- Carries a winch drum in two ball bearings and shows its angle to a magnetic sensor.
- Datum: outer face of the first bearing, z inward.
- Bearings 5 x 11 x 4 mm at z 0 to 4 and 40.4 to 44.4. Inner rings are 6.8 mm across.
- Drum: z 5.7 to 38.7, its bore 5.03 mm as far as z 32.7 and wider beyond, with an M3 set screw at z 17.2. The drum has its own gear, so no drive torque reaches the shaft.
- Loads: 150 N from the line at z 26, 112 N from the gear at z 36.
- Magnet: 6 mm across, 2.5 mm thick, facing a sensor board at z -6 and turning with the drum.
- The frame leaves an 11 mm bore outside the first bearing.
- It goes in from the sensor's side, after the drum, and must come out again.
- 18 a year, used in dry dust.

With no torque to carry, bending sizes the shaft. Both loads together give about 1,870 N mm near z 26. On 4.99 mm that is 153 MPa, even if the drum lends no stiffness, and stainless 303 yields at about 240. It is also non-magnetic enough to sit round the magnet, turns freely and needs no coating on the bearing seats.

The head is 8 mm across, with a pocket of 6.1 x 2.5 mm for the glued magnet. It ends 2.5 mm short of the board, which leaves room for the sensor chip. A step of 6.5 mm under the head touches only the bearing's inner ring.

A groove just beyond the second bearing takes an E-clip, so the shaft pushes in from one side and comes out again. A milled flat 6 mm long lies under the set screw. It fixes the angle, and a burr there can't jam the drum's bore.

CAD program (build123d, mm):

```python
"""Drum shaft."""

from build123d import *

SET_SCREW_X = 0
BEARING_W = 4
BEARING_X = (-17.2, 23.2)
SHAFT_D, SHAFT_FLAT, SHAFT_END, HEAD_D, HEAD_L, STEP_D, STEP_L = 4.99, 2.1, 46.3, 8, 3.5, 6.5, 0.5
CLIP_GROOVE = 3.2
CLIP_T = 0.6
FLAT_L = 6
MAGNET_SEAT = (6.1, 2.5)
LOW = (Align.CENTER, Align.CENTER, Align.MIN)


def turned(profile):
    """A solid of revolution about z from its (radius, z) corners."""
    with BuildPart() as part:
        with BuildSketch(Plane.XZ):
            Polygon(*profile, align=None)
        revolve(axis=Axis.Z)
    return part.part


CLIP_Z = BEARING_X[1] + BEARING_W - BEARING_X[0] + 0.05


def shaft_profile():
    """(radius, z) from the head to the tip; z = 0 bears on the first bearing."""
    r, groove = SHAFT_D / 2, CLIP_GROOVE / 2
    return [(HEAD_D / 2, -HEAD_L), (HEAD_D / 2, -STEP_L), (STEP_D / 2, -STEP_L), (STEP_D / 2, 0), (r, 0), (r, CLIP_Z), (groove, CLIP_Z),
            (groove, CLIP_Z + CLIP_T + 0.05), (r, CLIP_Z + CLIP_T + 0.05), (r, SHAFT_END - 0.4), (r - 0.4, SHAFT_END)]


with BuildPart() as shaft:
    add(turned([(0, -HEAD_L), *shaft_profile(), (0, SHAFT_END)]))
    with Locations((0, 0, -HEAD_L)):
        Cylinder(MAGNET_SEAT[0] / 2, MAGNET_SEAT[1], align=LOW, mode=Mode.SUBTRACT)
    with Locations((0, -SHAFT_FLAT - 1, SET_SCREW_X - BEARING_X[0])):
        Box(SHAFT_D, 2, FLAT_L, mode=Mode.SUBTRACT)

result = shaft.part
```
